A long plastic cover closes one side of a robot's forearm, and its joint with the milled casting must keep out coolant and oil mist. Measured from the wrist's axis, with x toward the tool, the joint's outer edge is a 47 mm radius at the front. It widens gently to about 57 mm either side of the centre line at x = −245, where it ends square. The cover's eight M4 screws pass through at x = −230, z = ±50; x = −138, z = ±46.5; x = −54, z = ±42.5; and x = 37, z = ±20.5. They draw the cover down to a gap of 0.8 mm, and its plastic bears only light clamping. A Ø65 bearing about the wrist's axis must stay free. 800 seals a year are needed.

Oil mist and coolant call for NBR. A 1 mm sheet in a 0.8 mm gap is squeezed by 20%, enough to seal on a milled face without bowing a plastic cover between its screws.

The seal is one closed band, so there is no butt joint to leak. It is 12 mm wide along the flanks and round the front. That width takes in all eight 4.5 mm screw holes with at least 2.4 mm of rubber on both sides, so water that creeps along a screw is still outside the seal. A die-cut strip needs about 2 mm if it is not to tear or leak. A 10.5 mm band would leave too little on the inner side: 1.5, 1.2 and 0.9 mm at the three pairs of holes along the flanks, from the rear forward. Across the square rear end, where no screws stand, 7.5 mm is enough.

At the front the band's inner radius is 35 mm, which leaves 2.5 mm to the bearing.

The outline is flat and has no fine detail, so a steel-rule die cuts band and holes in one stroke. The holes then hold the limp ring in place while the cover goes on.

The part in build123d (millimetres):

```python
"""Forearm gasket. The wrist's axis runs along y through x = 750, z = 0, so x here is the brief's x plus 750; the casting's milled face lies at y = -47."""

import math
from typing import NamedTuple
from build123d import *

FOREARM = 750
STOCK = 2.5
COVER_WALL = 3
GASKET, GASKET_SET = 1, 0.8  # free and squeezed
NOSE = 313
NOSE_HALF = 66
FORK_R = 53
COVER_START = 503
COVER_SEAM = 47
FOREARM_CAMBER = 9000
PITCH = {3: 0.5, 4: 0.7, 5: 0.8, 6: 1, 8: 1.25, 10: 1.5, 12: 1.75, 16: 2}
CLEAR = {3: 3.4, 4: 4.5, 5: 5.5, 6: 6.6, 8: 9, 10: 11, 16: 18}
WASHERS = {5: (5.3, 10, 1), 10: (10.5, 20, 2)}  # ISO 7089, hardened to 300 HV
SIDE = Plane.XZ  # outlines in x and z; heights run toward the viewer, along -y
X, Y, Z = Vector(1, 0, 0), Vector(0, 1, 0), Vector(0, 0, 1)


def spans(circles):
    """A smooth outline round circles (x, y, r), anticlockwise; r is negative in a hollow, and a fourth number is the radius of the flank to the next.
    Gives each line or arc as its start, the outward normals at both ends, and its centre and radius."""
    links = []
    for (x0, y0, r0, *flank), (x1, y1, r1, *_) in zip(circles, circles[1:] + circles[:1]):
        a, b = Vector(x0, y0), Vector(x1, y1)
        gap, u = (b - a).length, (b - a).normalized()
        if flank:
            da, db = flank[0] - r0, flank[0] - r1
            along = (gap**2 + da**2 - db**2) / (2 * gap)
            centre = a + u * along + Z.cross(u) * math.copysign(math.sqrt(da**2 - along**2), flank[0])
            links.append((a + (a - centre) * (r0 / da), (a - centre) / da, (b - centre) / db, centre, flank[0]))
        else:
            lean = (r0 - r1) / gap
            normal = u * lean - Z.cross(u) * math.sqrt(1 - lean**2)
            links.append((a + normal * r0, normal, normal, None, 0))
    out = []
    for (x, y, r, *_), before, link in zip(circles, links[-1:] + links, links):
        out += [(Vector(x, y) + before[2] * r, before[2], link[1], Vector(x, y), r), link]
    return out


def turn_of(n0, n1, r):
    """Degrees through which an arc of an outline turns."""
    angle = math.degrees(math.atan2(n0.cross(n1).Z, n0.dot(n1)))
    return angle % 360 if r > 0 else -(-angle % 360)


def outline(circles, inset=0, height=0, at=Plane.XY):
    """The outline as a wire, drawn in by inset."""
    parts, edges = spans(circles), []
    for (start, n0, n1, centre, r), (end, *_) in zip(parts, parts[1:] + parts[:1]):
        a, b = start - n0 * inset + Z * height, end - n1 * inset + Z * height
        if centre is None:
            edges.append(Edge.make_line(a, b))
        else:
            edges.append(Edge.make_three_point_arc(a, centre + n0.rotate(Axis.Z, turn_of(n0, n1, r) / 2) * (r - inset) + Z * height, b))
    return at * Wire(edges)


def slab(circles, low, high, at=Plane.XY, inset=0):
    return Solid.extrude(Face(outline(circles, inset, low, at)), at.z_dir * (high - low))


def block(x0, x1, y0, y1, z0, z1):
    return Solid.make_box(x1 - x0, y1 - y0, z1 - z0, Plane((x0, y0, z0)))


def turned(profile, at=Plane.XY):
    """A solid of revolution about the plane's normal, from (radius, height) corners."""
    return at * Solid.revolve(Face(Wire.make_polygon([(r, 0, h) for r, h in profile])), 360, Axis.Z)


def barrel(profile, at=Plane.XY):
    return turned([(0, profile[0][1]), *profile, (0, profile[-1][1])], at)


def facing(way, level, u=0, v=0):
    """The plane at that level of an axis, looking that way; its x and y are the other two axes in order, y reversed where the hand requires."""
    normal = {"X": X, "Y": Y, "Z": Z}[way[1]]
    first, second = [a for a in (X, Y, Z) if a != normal]
    return Plane(normal * level + first * u + second * v, x_dir=first, z_dir=normal if way[0] == "+" else -normal)


def seen(way, spots):
    """Spots given along the other two axes, as that way's plane has them."""
    return [(u, v if way in ("+X", "-Y", "+Z") else -v) for u, v in spots]


def on_spots(at, spots):
    return [at.shift_origin(at.from_local_coords((u, v, 0))) for u, v in spots]


class Cut(NamedTuple):
    """One machined feature. The plane's normal points to the spindle; metal goes from `above` over the plane to `depth` under it."""
    kind: str
    name: str
    at: Plane
    size: tuple
    depth: float = 0
    above: float = 0
    spots: tuple = ((0, 0),)


def drilled(name, at, spots, d, depth, above=1):
    return Cut("drill", name, at, (d,), depth, above, spots)


def sunk(name, at, spots, d, above=STOCK + 1):
    return Cut("sink", name, at, (d,), 0, above, spots)


def tapped(name, at, spots, m, depth, pitch=None, above=1):
    return Cut("tap", name, at, (m, pitch or PITCH[m]), depth, above, spots)


class Bolts(NamedTuple):
    """A set of screws. The plane lies where the thread begins and looks toward the heads."""
    at: Plane
    spots: list
    m: int
    length: int
    grip: float
    kind: str = "Cap"
    washer: float = 0  # its share of the grip

    def taps(self, name, depth=0):
        return tapped(name, self.at, self.spots, self.m, depth or math.ceil(self.length - self.grip + 1.6 * PITCH[self.m]))

    def holes(self, name):
        return drilled(name, self.at.offset(self.grip), self.spots, CLEAR[self.m], self.grip + 1)

    def pads(self, name, d=None, above=STOCK + 1):
        return sunk(name, self.at, self.spots, d or 2 * self.m + 6, above)

    def seats(self, name, above):
        """Spot faces for the washers."""
        return sunk(name, self.at.offset(self.grip - self.washer), self.spots, WASHERS[self.m][1] + 1, above)

    def places(self):
        return [at.location for at in on_spots(self.at.offset(self.grip), self.spots)]

    def rods(self, r, low, high, taper=0):
        return [barrel([(r, low), (r + taper * (high - low), high)], at) for at in on_spots(self.at, self.spots)]


def bolts(way, level, spots, m, length, grip, kind="Cap"):
    return Bolts(facing(way, level), seen(way, spots), m, length, grip, kind)


FAR = 900  # beyond every piece
COVER_GRIP = COVER_WALL + GASKET_SET
COVER_SPOTS = [(x, z * way) for x, z in ((520, 50), (612, 46.5), (696, 42.5), (787, 20.5)) for way in (1, -1)]
SIDE_BOLTS = bolts("-Y", -COVER_SEAM, COVER_SPOTS, 4, 10, COVER_GRIP, "Pan")
BELT_BOLTS = bolts("+Y", COVER_SEAM, COVER_SPOTS[:6] + [(FOREARM + 43.5, 0)], 4, 10, COVER_GRIP, "Pan")


def forearm_plan():
    back = NOSE - 45
    return [(back, 36 - NOSE_HALF - 0.6, 36, FOREARM_CAMBER), (FOREARM, 0, FORK_R, FOREARM_CAMBER), (back, NOSE_HALF + 0.6 - 36, 36)]


screws = SIDE_BOLTS
clear = ()

low = -screws.at.origin.Y - GASKET * (screws is BELT_BOLTS)
with BuildPart() as gasket:
    add(slab(forearm_plan(), low, low + GASKET, SIDE, 6))
    split(bisect_by=Plane.YZ.offset(COVER_START + 1.5))
    add(slab(forearm_plan(), -60, 60, SIDE, 18) & block(COVER_START + 9, FAR, -FAR, FAR, -FAR, FAR), mode=Mode.SUBTRACT)  # a band 12 wide, with at least 2.4 beside every hole
    add([*screws.rods(CLEAR[4] / 2, -5, 5), *clear], mode=Mode.SUBTRACT)

result = gasket.part
```
